This is the foot of a 1.3 t robot arm that turns on an upright axis. Heights are from the floor, radii from that axis.

- Floor: eight M24 bolts on an 800 mm circle, in pairs 15° apart at the four corners.
- Gearbox: its 480 mm flange rests at height 200, on 24 M12 screws on a 450 mm circle. Its 400 mm body hangs 40 mm lower. An oil port faces forward at height 222 and needs a way out for a pipe 31 mm across.
- A 42 mm stop pin circles at radius 268, its end at height 266. It must be stopped about 171° either way from the front, with 45 kN. At some angle it must be able to drop 70 mm for a change.
- Further stops, to narrow the swing: an M12 thread at radius 279 and height 182, every 15° from 22.5° to 157.5° either way.
- Cables enter through an upright 300 × 162 mm plate at the rear and rise through the middle. Six M6 screws hold the plate: four at the corners of a 283 × 110 mm rectangle, and two 72.5 mm above and below its middle. Two cable clamps hang at height 153, 400 mm behind the axis, 30 mm to the left and 65 mm to the right, each on an M8 screw from above.
- A gauge that finds the arm's zero needs a 6 mm reamed hole, 8 mm deep, open upward at height 244, 258 mm to the left of the axis.
- Tilting moment 25 kN m.
- The whole arm is lifted by the base.
- 1,500 a year.

The shape is a hollow drum with four feet and a cable box, so I cast it in ductile iron, with walls of about 17 mm and cores for the hollows. Only the four feet are faced to the floor; drum and box end 8 mm above it, so they can't rock the arm.

The worst floor bolt sees 4 × 25 / (8 × 0.8) = 16 kN, and the feet are 60 mm thick under the bolt heads. Each foot also has an M20 thread for a lifting eye.

The gearbox sits on a machined shelf, with a 400.16 mm bore round its body. A 40 mm hole in the front lets the drain pipe out. The stop is a lug cast at the rear, up to height 304, so it overlaps the pin by 38 mm. At 157.5° a notch goes down to height 182. There the pin can drop 84 mm and leave its socket.

CAD program (build123d, mm):

```python
"""Base."""

import math
from collections import namedtuple
from functools import cache
from build123d import *

WAYS = {"+X": (1, 0, 0), "-X": (-1, 0, 0), "+Y": (0, 1, 0), "-Y": (0, -1, 0), "+Z": (0, 0, 1), "-Z": (0, 0, -1)}
FLIP = Rot(180, 0, 0)
Metric = namedtuple("Metric", "pitch core clear head spot key")
M = {3: Metric(0.5, 2.5, 3.4, 5.5, 6.5, 2.5), 4: Metric(0.7, 3.3, 4.5, 7, 8, 3), 6: Metric(1, 5, 6.6, 10, 11, 5),
     8: Metric(1.25, 6.8, 9, 13, 15, 6), 10: Metric(1.5, 8.5, 11, 16, 18, 8), 12: Metric(1.75, 10.2, 13.5, 18, 20, 10),
     16: Metric(2, 14, 17.5, 24, 26, 14), 20: Metric(2.5, 17.5, 22, 30, 33, 17)}
Seat = namedtuple("Seat", "place d depth kind", defaults=("bore",))
FITS = ("bore", "pilot")
Drilling = namedtuple("Drilling", "place d depth spot thread reamed", defaults=(None, None, False))


def face(x, y, z, way):
    """A place on a face that looks the given way."""
    return Plane((x, y, z), (0, 1, 0) if "X" in way else (1, 0, 0), WAYS[way]).location


def polar(radius, angle):
    return radius * math.cos(math.radians(angle)), radius * math.sin(math.radians(angle))


def spots(place, points):
    return [place * Pos(*point) for point in points]


def circle(place, pcd, angles, flat=math.inf):
    """Places on a bolt circle, none further along x than flat; a count stands for even steps that straddle x."""
    angles = [(k + 0.5) * 360 / angles for k in range(angles)] if isinstance(angles, int) else angles
    return spots(place, [(min(u, flat), v) for u, v in (polar(pcd / 2, angle) for angle in angles)])


def corners(place, length, width):
    return spots(place, [(u * length / 2, v * width / 2) for u, v in ((1, 1), (-1, 1), (-1, -1), (1, -1))])


def clearance(places, size, grip, sunk=0):
    return [Drilling(place, M[size].clear, grip + 1, (M[size].spot, sunk) if sunk else None) for place in places]


def tapped(places, size, length):
    return [Drilling(place, M[size].core, length + 2 * M[size].pitch, None, (size, M[size].pitch, length)) for place in places]


def gauge_holes(*places):
    """Each axis has one in both of its links. A gauge with two pins enters the pair only at the axis's zero."""
    return [Drilling(place, *GAUGE_HOLE, reamed=True) for place in places]


GAUGE_HOLE = (6, 8)
STOCK = 3
LEAD_IN = 1
DRAFT = 1.5  # degrees, on what a pattern forms
SLIP = 0.16
Reducer = namedtuple("Reducer", "ratio nose flange flange_top flange_foot body length carrier pilot bore case_bolts output_bolts dowels tail", defaults=(None,))
MOTOR_1_ANGLE = 125
FRAME_PCD = 244
FRAME_BOLT_X = 98
FRAME_BOLT_ANGLES, FRAME_DOWEL_ANGLES = (tuple(MOTOR_1_ANGLE + 7.5 + 15 * k for k in steps) for steps in (range(2, 22), (1, 22)))
FRAME_BOLTS = (16, FRAME_PCD, FRAME_BOLT_ANGLES, FRAME_BOLT_X)
REDUCER_1 = Reducer(220, 416, 480, 84, 112, 400, 152, 350, 160, 110, (12, 450, 24), FRAME_BOLTS, (FRAME_PCD, FRAME_DOWEL_ANGLES))
SEAM_Z, BASE_SOLE = 312, 8
BASE_SHELF = SEAM_Z - REDUCER_1.flange_foot
BASE_DRUM = [(0, BASE_SOLE), (335, BASE_SOLE), (300, 150, 8), (322, 156, 4), (322, 168, 5), (294, 176, 8), (288, 238, 10), (255, 244), (0, 244)]
BASE_ROOM = [(0, -10), (321, -10), (283, 150, 20), (250, 165, 20), (0, 165)]
STOP_POCKET_PCD, STOP_POCKET_D, STOP_POCKET_Z = 572, 45, 182
STOP_POCKET_ANGLES = [side * (22.5 + 15 * k) for side in (1, -1) for k in range(10)]
PIN_NOTCH_ANGLE, PIN_NOTCH = max(STOP_POCKET_ANGLES), ((238, 320), (-35, 35), 3)
FOOT = [(302, -STOCK), (441, -STOCK), (439, 62, 14), (325, 163, 20), (262, 163)]
FOOT_WIDTH, FOOT_ANGLES, FOOT_POCKET, FOOT_TOP = 214, (45, 135, 225, 315), (125, 171, 24), 60
FOOT_ROOM = ((264, 349), (-88, 88), 18)
ANCHOR_PCD = 800  # eight M24 floor bolts, in pairs 15 degrees apart
BASE_NOSE = [(250, 170), (290, 150), (324, BASE_SOLE), (377, BASE_SOLE), (372, 40, 20), (330, 150, 60), (306, 252, 10), (250, 252)]
BASE_NOSE_WIDTH, BASE_NOSE_ROOM = 114, ((256, 284), (-38, 38), (140, 188))
TAIL_X, TAIL_WIDTH, TAIL_TOP, TAIL_WALL = -623, 300, 170, 17  # the cable box
TAIL_SECTION = [(-TAIL_WIDTH / 2 - 4, BASE_SOLE), (TAIL_WIDTH / 2 + 4, BASE_SOLE), (TAIL_WIDTH / 2, TAIL_TOP, 18), (-TAIL_WIDTH / 2, TAIL_TOP, 18)]
STOP_LUG = ((259, 47, 304), (244, 94, 261))
TAIL_FACE = face(TAIL_X, 0, (TAIL_TOP + BASE_SOLE) / 2, "-X")
TAIL_SCREWS = corners(TAIL_FACE, 283, 110) + spots(TAIL_FACE, [(0, 72.5), (0, -72.5)])
BASE_CLAMP, BASE_HOSE_CLAMP = face(-400, 30, TAIL_TOP - TAIL_WALL, "-Z"), face(-400, -65, TAIL_TOP - TAIL_WALL, "-Z")
DRAIN_AT = face(241, 0, 222, "+X")
DRAIN_WAY = 40
BASE_SEATS = [Seat(Pos(0, 0, BASE_SHELF), REDUCER_1.flange + 6, 56, "recess"), Seat(Pos(0, 0, 160), REDUCER_1.body + SLIP, BASE_SHELF - 160),
              *[Seat(place, 300, STOCK + 1, "facing") for place in circle(face(0, 0, 0, "-Z"), 756, FOOT_ANGLES)],
              Seat(TAIL_FACE, 400, STOCK + 1, "facing")]
JACK_HOLES = [Drilling(place, M[10].core, FOOT_TOP + 6) for place in circle(Pos(0, 0, FOOT_TOP + 2), ANCHOR_PCD, FOOT_ANGLES)]
BASE_HOLES = [*tapped(circle(Pos(0, 0, BASE_SHELF), *REDUCER_1.case_bolts[1:]), 12, 25),
              *[Drilling(place, 30, FOOT_TOP + 1, (50, 4)) for place in
                circle(Pos(0, 0, FOOT_TOP), ANCHOR_PCD, [angle + side * 7.5 for angle in FOOT_ANGLES for side in (1, -1)])],
              *tapped(circle(Pos(0, 0, STOP_POCKET_Z), STOP_POCKET_PCD - 14, STOP_POCKET_ANGLES), 12, 16),
              *tapped(TAIL_SCREWS, 6, 14), *gauge_holes(Pos(0, 258, 244)),
              *tapped([hole.place for hole in JACK_HOLES], 20, 32),  # the whole robot is lifted by four eyes in the feet
              *clearance([place * Pos(0, 0, -TAIL_WALL) * FLIP for place in (BASE_CLAMP, BASE_HOSE_CLAMP)], 8, TAIL_WALL)]


def outline(points, plane=Plane.XY):
    """A face through corners, each rounded by its third number."""
    ends = []
    for before, corner, after in zip(points[-1:] + points[:-1], points, points[1:] + points[:1]):
        at = Vector(*corner[:2])
        if len(corner) == 2:
            ends.append((at,))
            continue
        back, on = (Vector(*before[:2]) - at).normalized(), (Vector(*after[:2]) - at).normalized()
        half = math.radians(back.get_angle(on)) / 2
        leg, bulge = corner[2] / math.tan(half), corner[2] / math.sin(half) - corner[2]
        ends.append((at + back * leg, at + (back + on).normalized() * bulge, at + on * leg))
    return joined(ends, plane)


def joined(ends, plane):
    """A face through points and three-point arcs, with straights between them."""
    edges = []
    for this, following in zip(ends, ends[1:] + ends[:1]):
        if len(this) == 3:
            edges.append(Edge.make_three_point_arc(*this))
        edges.append(Edge.make_line(this[-1], following[0]))
    return plane * Face(Wire(edges))


def oblong(us, vs, radius, plane=Plane.XY):
    return outline([(us[0], vs[0], radius), (us[1], vs[0], radius), (us[1], vs[1], radius), (us[0], vs[1], radius)], plane)


def centred(length, width, radius, plane=Plane.XY):
    return oblong((-length / 2, length / 2), (-width / 2, width / 2), radius, plane)


def across(y):
    """The plane at y, with u along x and v along z."""
    return Plane.XZ.offset(-y)


def turned(profile, place=Pos()):
    return place * Solid.revolve(outline(profile, Plane.XZ), 360, Axis.Z)


def rod(place, d, start, end):
    return place * Solid.make_cylinder(d / 2, end - start, Plane.XY.offset(start))


def block(spans, radius=0, along=None):
    """A box over three spans, with all its edges rounded, or those along one axis."""
    box = Solid.make_box(*(high - low for low, high in spans), Plane(tuple(low for low, _ in spans)))
    return box.fillet(radius, box.edges().filter_by(along) if along else box.edges()) if radius else box


def drawn(section, way, depth):
    """A section drawn out one way, with draft."""
    return Solid.extrude_taper(section if section.normal_at().dot(Vector(WAYS[way])) > 0 else -section, Vector(WAYS[way]) * depth, DRAFT)


def stud(place, d, start, end):
    """A round boss with draft, d across at its end."""
    return turned([(0, start), (d / 2 + abs(end - start) * math.tan(math.radians(DRAFT)), start), (d / 2, end), (0, end)], place)


def seat_cut(seat):
    r = seat.d / 2
    mouth = [(r, seat.depth - LEAD_IN), (r + LEAD_IN, seat.depth)] if seat.kind in FITS else [(r, seat.depth)]
    return turned([(0, 0), (r, 0), *mouth, (0, seat.depth)], seat.place)


def hole_cut(hole):
    r = hole.d / 2
    point = 0 if hole.d > 25 else r / math.tan(math.radians(59))
    steps = [(0, -hole.depth - point), (r, -hole.depth)]
    steps += [(r, -hole.thread[2]), (hole.thread[0] / 2, -hole.thread[2]), (hole.thread[0] / 2, 0)] if hole.thread else [(r, 0)]
    steps += [(hole.spot[0] / 2, 0), (hole.spot[0] / 2, hole.spot[1]), (0, hole.spot[1])] if hole.spot else [(0, 0)]
    return turned(steps, hole.place)


def cored(seats):
    """What the cores leave open of the large seats."""
    return [rod(seat.place, seat.d - 2 * STOCK, STOCK, seat.depth + 2 * STOCK) for seat in seats if seat.kind != "facing" and seat.d > 54 and seat.depth > 4.5]


@cache
def base_casting():
    def between_sides(profile, width):
        sides = drawn(centred(1000, width, 1, Plane.XY.offset(-STOCK)), "+Z", 300)
        return (Part() + Solid.extrude(outline(profile, across(-width)), (0, 2 * width, 0)) & sides).solid()
    foot = between_sides(FOOT, FOOT_WIDTH)
    foot = foot.fillet(9, [edge for edge in foot.edges() if abs(edge.center().Y) > 1 and edge.center().Z > 0 and edge.center().X > 300])
    pocket = drawn(Pos(ANCHOR_PCD / 2 + 26, 0, 160) * centred(*FOOT_POCKET), "-Z", 158 - FOOT_TOP)
    half = TAIL_WIDTH / 2
    with BuildPart() as base:
        add(turned(BASE_DRUM))
        add([between_sides(BASE_NOSE, BASE_NOSE_WIDTH), *[Rot(0, 0, angle) * foot.cut(pocket) for angle in FOOT_ANGLES]])
        extrude(outline(TAIL_SECTION, Plane.YZ.offset(-240)), STOCK - TAIL_X - 240, dir=(-1, 0, 0))
        add([drawn(oblong((-inner - 56, -inner), (-width / 2, width / 2), 5, Plane.XY.offset(TAIL_TOP)), "+Z", top - TAIL_TOP) for inner, width, top in STOP_LUG])
        add([turned(BASE_ROOM), *[Rot(0, 0, angle) * drawn(oblong(*FOOT_ROOM, Plane.XY.offset(-10)), "+Z", 128) for angle in FOOT_ANGLES]], mode=Mode.SUBTRACT)
        add(block(((TAIL_X - 10, -200), (TAIL_WALL - half, half - TAIL_WALL), (BASE_SOLE + TAIL_WALL, TAIL_TOP - TAIL_WALL)), 12, Axis.X), mode=Mode.SUBTRACT)
        add([stud(place, STOP_POCKET_D, 80, 0) for place in circle(Pos(0, 0, STOP_POCKET_Z), STOP_POCKET_PCD, STOP_POCKET_ANGLES)], mode=Mode.SUBTRACT)
        add(Rot(0, 0, PIN_NOTCH_ANGLE) * drawn(oblong(*PIN_NOTCH, Plane.XY.offset(STOP_POCKET_Z + 64)), "-Z", 64), mode=Mode.SUBTRACT)
        add([*cored(BASE_SEATS), block(BASE_NOSE_ROOM, 10, Axis.Z), rod(DRAIN_AT, DRAIN_WAY, -10, 90)], mode=Mode.SUBTRACT)
    return base.part


blank = base_casting()
seats = BASE_SEATS
holes = BASE_HOLES + JACK_HOLES

with BuildPart() as piece:
    add(blank)
    for cuts in ([seat_cut(seat) for seat in seats], [hole_cut(hole) for hole in holes]):
        if cuts:
            add(cuts, mode=Mode.SUBTRACT)

result = piece.part
```
